- Upper part of a propane cylinder's holder; keeps the cylinder upright against a machine's side.
- Cylinder: 318 across, 70 kg. It comes in from the front, +x.
- Datum: the holder's axis; z = 0 at the bottom of the cup below, which is folded with its flats 169 from the axis and ends at z = 246.
- Two joint plates lap that seam inside the flats, with M4 threads at z = 269: (-60, ±158) and (-5, ±169).
- Machine frame: flat face at x = -171, which ends at z = 965; M8 threads at y = ±46, z = 942. The welded frame's height varies by up to 3 mm.
- A lashing strap 50 wide runs round the holder's back and the cylinder's front, at about z = 978. It slopes up to about z = 991 at the back, where it passes just over the frame. It must go on without threading.
- Jolts of 2 g pull 240 N on the upper bolts.
- Outdoors. 800 a year.

The cradle continues the cup's flats upward: seven of them, six bends, in 1.9 mm DC01, 820 mm high. It is laser-cut, bent and powder coated. It ends 20 mm past the widest point, so the front is open 338 mm for the cylinder.

The strap drops into two slots that are open at the top. They start at z = 945, and an ear outside each one rises to 1,023, so the 50 mm band can't slip off sideways. Their lower corners are rounded, to spare the strap.

Bent sheet rarely matches a joint plate on both sides of a bend. So the bend is slit for 57 mm above the seam, and each M4 screw draws its own flat home.

The two frame holes are upright slots, 15 x 9, which take up 3 mm either way. The back runs on to z = 1,066, with a hole of 25 near its top.

The part in FreeCAD (millimetres):

```python
"""Cradle."""

import math

import FreeCAD as App
import Part
from FreeCAD import Vector

SKIN = 1.21
T19 = 1.9
CLEAR = {3: 3.4, 4: 4.5, 5: 5.5, 6: 6.6, 8: 9, 10: 11}  # clearance holes, ISO 273
SETTING = 6  # what a slot adds to its hole, to take up the welded frame's tolerance
GROUND = 144
ROOF_Z = GROUND + 1200
TOP_RAIL = 44.45
TOP_MID = ROOF_Z - SKIN - TOP_RAIL / 2
HOLDER_IN = 169
HOLDER_BOLT = 46
FACETS = (0, 45, 67.5, 90, 112.5, 135, 157.5, 180)  # each facet's turn from the back
CUP_Z = 379
SEAM_Z = 625
HOLDER_TOP = 1445
EAR_TOP, EAR_KNEE, EAR_END, STRAP_SLOT_Z = 1402, 1386, 1340, 1324
HOLDER_EDGE = 20
STRAP_SLOT = (16, -27)
LIFT_HOLE, LIFT_HOLE_Z = 25, 1414
SPLICE_SCREW_Z = 648
SPLICE_SCREW_IN = 29
SLIT_W, SLIT_TOP, SLIT_FOOT, STRAP_SLOT_R = 4, 682, (28, 6), (12, 5)
X = Vector(1, 0, 0)
Z = Vector(0, 0, 1)
SIDES = (-1, 1)


def heading(degrees, length=1):
    return Vector(math.cos(math.radians(degrees)), math.sin(math.radians(degrees)), 0) * length


def drill(shape, d, point, way=Z, depth=20):
    """A hole along way, reaching half the depth to either side of its point."""
    return shape.cut(Part.makeCylinder(d / 2, depth, point - way * (depth / 2), way))


def bent_line(points, radii, side):
    """Straights and arcs along the points, shifted to the left by side."""
    ways = [(b - a).normalize() for a, b in zip(points, points[1:])]
    lefts = [Vector(-w.y, w.x, 0) for w in ways]
    first = last = points[0] + lefts[0] * side
    edges = []
    for k, r in enumerate(radii):
        turn = math.atan2(ways[k].cross(ways[k + 1]).z, ways[k].dot(ways[k + 1]))
        reach, hand = r * math.tan(abs(turn) / 2), math.copysign(1, turn)
        start = points[k + 1] - ways[k] * reach + lefts[k] * side
        end = points[k + 1] + ways[k + 1] * reach + lefts[k + 1] * side
        between = (lefts[k] + lefts[k + 1]).normalize()
        middle = start + lefts[k] * (hand * r - side) + between * (side - hand * r)
        edges.append(Part.LineSegment(last, start).toShape())
        edges.append(Part.Arc(start, middle, end).toShape())
        last = end
    end = points[-1] + lefts[-1] * side
    edges.append(Part.LineSegment(last, end).toShape())
    return edges, first, end


def folded(points, t):
    """A bent sheet seen along its bends: the metal lies left of the way through the points; inside radii are t."""
    ways = [b - a for a, b in zip(points, points[1:])]
    radii = [t + t * (a.cross(b).z > 0) for a, b in zip(ways, ways[1:])]
    right, right_first, right_last = bent_line(points, radii, 0)
    left, left_first, left_last = bent_line(points, radii, t)
    return Part.Face(Part.Wire([
        *right,
        Part.LineSegment(right_last, left_last).toShape(),
        *reversed(left),
        Part.LineSegment(left_first, right_first).toShape(),
    ]))


def slot(length, width, y, z, xs):
    """An upright slot, cut along x."""
    r, h = width / 2, (length - width) / 2
    x = xs[0]
    a, b = Vector(x, y + r, z - h), Vector(x, y + r, z + h)
    c, d = Vector(x, y - r, z + h), Vector(x, y - r, z - h)
    outline = Part.Wire([
        Part.LineSegment(a, b).toShape(),
        Part.Arc(b, Vector(x, y, z + h + r), c).toShape(),
        Part.LineSegment(c, d).toShape(),
        Part.Arc(d, Vector(x, y, z - h - r), a).toShape(),
    ])
    return Part.Face(outline).extrude(X * (xs[1] - xs[0]))


def on_facet(angle, s, z=0, inward=0):
    """A point on the inside of a facet: s runs away from the back, z up."""
    return heading(180 - angle, HOLDER_IN - inward) + heading(90 - angle, s) + Z * z


def facet_corners(angles):
    return [heading(180 - (a + b) / 2, HOLDER_IN / math.cos(math.radians(b - a) / 2)) for a, b in zip(angles, angles[1:])]


def trim(shape, angle, points, r=0):
    """Cuts square through one facet; r rounds the first corner, a right angle."""
    corners = [on_facet(angle, s, z - CUP_Z, -8) for s, z in points]
    if r:
        corner = corners[0]
        back = (corners[-1] - corner).normalize()
        on = (corners[1] - corner).normalize()
        start, end = corner + back * r, corner + on * r
        middle = corner + (back + on) * (r - r / math.sqrt(2))
        sides = Part.makePolygon([end, *corners[1:], start]).Edges
        outline = Part.Wire([*sides, Part.Arc(start, middle, end).toShape()])
    else:
        outline = Part.makePolygon([*corners, corners[0]])
    return shape.cut(Part.Face(outline).extrude(heading(-angle, 16)))


FACET_HALF = HOLDER_IN * math.tan(math.radians(FACETS[2] - FACETS[1]) / 2)
FACET_FLAT = FACET_HALF - 0.5
SPLICE_SCREWS = [(FACETS[2], FACET_HALF - SPLICE_SCREW_IN), (FACETS[3], SPLICE_SCREW_IN - FACET_HALF)]

over = HOLDER_TOP + 5
section = folded([on_facet(0, 0), *facet_corners(FACETS[:4]), on_facet(90, HOLDER_EDGE)], T19)
half = section.translated(Z * (SEAM_Z - CUP_Z)).extrude(Z * (HOLDER_TOP - SEAM_Z))
half = trim(half, 45, [(STRAP_SLOT[0], STRAP_SLOT_Z), (35, STRAP_SLOT_Z), (35, over), (-20, over), (-20, HOLDER_TOP),
                       (6, HOLDER_TOP - 4), (STRAP_SLOT[0], HOLDER_TOP - 14)], STRAP_SLOT_R[0])
half = trim(half, 67.5, [(STRAP_SLOT[1], STRAP_SLOT_Z), (STRAP_SLOT[1], EAR_TOP - 6), (STRAP_SLOT[1] + 6, EAR_TOP), (-8, EAR_TOP),
                         (FACET_FLAT - 4, EAR_KNEE), (40, EAR_KNEE), (40, over), (-40, over), (-40, STRAP_SLOT_Z)], STRAP_SLOT_R[1])
half = trim(half, 90, [(-35, over), (-35, EAR_KNEE), (4 - FACET_FLAT, EAR_KNEE), (-6, EAR_KNEE - 8), (12, EAR_KNEE - 25),
                       (HOLDER_EDGE, EAR_END), (40, EAR_END), (40, over)])
slit = [(-1, SEAM_Z), (SLIT_FOOT[0] / 2, SEAM_Z), (SLIT_FOOT[0] / 2, SEAM_Z + SLIT_FOOT[1]), (SLIT_W / 2, SEAM_Z + SLIT_FOOT[1]), (SLIT_W / 2, SLIT_TOP), (-1, SLIT_TOP)]
for angle, side in ((67.5, 1), (90, -1)):  # the bend is slit over the splice, so that each screw draws its own facet home
    half = trim(half, angle, [(side * (FACET_HALF - off), z) for off, z in slit])
for angle, s in SPLICE_SCREWS:
    half = drill(half, CLEAR[4], on_facet(angle, s, SPLICE_SCREW_Z - CUP_Z), heading(-angle))

cradle = half.fuse(half.mirror(Vector(0, 0, 0), Vector(0, 1, 0))).removeSplitter()
for s in SIDES:
    cradle = cradle.cut(slot(CLEAR[8] + SETTING, CLEAR[8], s * HOLDER_BOLT, TOP_MID - CUP_Z, (-HOLDER_IN - T19 - 1, -HOLDER_IN + 1)))
cradle = drill(cradle, LIFT_HOLE, Vector(-HOLDER_IN, 0, LIFT_HOLE_Z - CUP_Z), X)

result = cradle.removeSplitter()
Part.show(result)
```
